- Passes torque from a shoulder reducer to a crank, through the far leg of a robot's lower arm, and carries the bearing of that leg.
- Datum: the arm's middle plane, y = 0, on the shoulder axis.
- Crank: face at y = 36, Ø216, with a Ø116 pilot bore 10 deep.
- Reducer carrier: Ø220, face at y = 81. Twelve M16 screws, class 12.9, on an 82 mm radius run from it into the crank. A 12 mm dowel on the same radius, midway between two screws, clocks all three pieces.
- Old grease leaves the carrier at 66 mm radius, 60° clockwise from the dowel as seen from the reducer, and must reach the crank. The carrier's face is bedded in anaerobic flange sealant.
- Ball bearing 200 x 250 x 24, from y = 46 to 70; its outer ring slides in the leg.
- Room: Ø250 beyond the bearing; the reducer's fixed case starts at y = 93.
- Loads: 12,200 N m peak, and up to 82 kN across the axis.
- Needed: 120 a year.

Friction between the faces has to carry the load. Torque asks 12,200 / 0.082 = 149 kN at the screws' radius, and the cross force adds 82 at most. Twelve M16 screws at about 130 kN each hold 12 × 130 × 0.15 = 234 kN. That is just enough; the pilots and the dowel are the reserve. The 0.15 holds only for faces free of grease, so the crank's face must be bedded in flange sealant as the carrier's is.

The piece is a turned ring, 45 mm long between crank and carrier. An 8 mm spigot centres it in the crank, and a Ø220 recess 6 deep centres the carrier. The rim round that recess is Ø238, which clears the leg by 6 mm all round and the reducer's case by 6 endways.

The bearing's inner ring is pressed 0.02 tight on a ground Ø200 seat, against a Ø214 shoulder. Screw holes, the reamed dowel hole and an 8 mm grease way run straight through.

Torsion is only about 8 MPa, so strength does not settle the steel. 42CrMo4 is harder than plain carbon steel, and the pressed seat and dowel hole survive refitting better.

CAD program (CadQuery, mm):

```python
"""Crank hub. It stands along Z: z here is the brief's y, from the arm's middle plane toward the reducer."""

import cadquery as cq

PRESS = 0.04  # the interference of a bearing ring in a housing, N7; the hub's seat, k5, has half of it
CLEARANCE = {16: 17.5}
CARRIER_D = 220
BEARING_BORE, BEARING_WIDTH = 200, 24  # 61840 C3
DOWEL_D = 12
CARRIER_Y = 81  # output face of the reducer's carrier
CARRIER_R = 82
OUTLET_R, OUTLET_ANGLE, OUTLET_D = 66, -60, 8
INNER_BOSS_Y = 40
CRANK_BEARING_Y = INNER_BOSS_Y + 6
CRANK_HUB_Y = 36
CRANK_BORE = 116
CHAMFER = 0.5

# radii of the steps, outside and inside
spigot = (CRANK_BORE - 0.1) / 2
seat = (BEARING_BORE + PRESS / 2) / 2
shoulder = 214 / 2
rim = 238 / 2
bore = 96 / 2
recess = CARRIER_D / 2

# heights of the steps
bottom = CRANK_HUB_Y - 8
seat_top = CRANK_BEARING_Y + BEARING_WIDTH
shoulder_top = seat_top + 3
top = shoulder_top + 14

c = CHAMFER
profile = [
    # outside, upward
    (spigot - c, bottom),
    (spigot, bottom + c),
    (spigot, CRANK_HUB_Y),
    (seat - c, CRANK_HUB_Y),
    (seat, CRANK_HUB_Y + c),
    (seat, seat_top),
    (shoulder - c, seat_top),
    (shoulder, seat_top + c),
    (shoulder, shoulder_top),
    (rim - c, shoulder_top),
    (rim, shoulder_top + c),
    (rim, top - c),
    (rim - c, top),
    # inside, downward
    (recess + c, top),
    (recess, top - c),
    (recess, CARRIER_Y),
    (bore + c, CARRIER_Y),
    (bore, CARRIER_Y - c),
    (bore, bottom + c),
    (bore + c, bottom),
]

result = (
    cq.Workplane("XZ")
    .polyline(profile)
    .close()
    .revolve(360, (0, 0, 0), (0, 1, 0))
    .copyWorkplane(cq.Workplane("XY", origin=(0, 0, CARRIER_Y)))
    # carrier screws
    .polarArray(CARRIER_R, 15, 360, 12)
    .hole(CLEARANCE[16])
    .copyWorkplane(cq.Workplane("XY", origin=(0, 0, CARRIER_Y)))
    # carrier dowel
    .pushPoints([(CARRIER_R, 0)])
    .hole(DOWEL_D)
    .copyWorkplane(cq.Workplane("XY", origin=(0, 0, CARRIER_Y)))
    # grease way
    .polarArray(OUTLET_R, OUTLET_ANGLE, 360, 1)
    .hole(OUTLET_D)
)
```
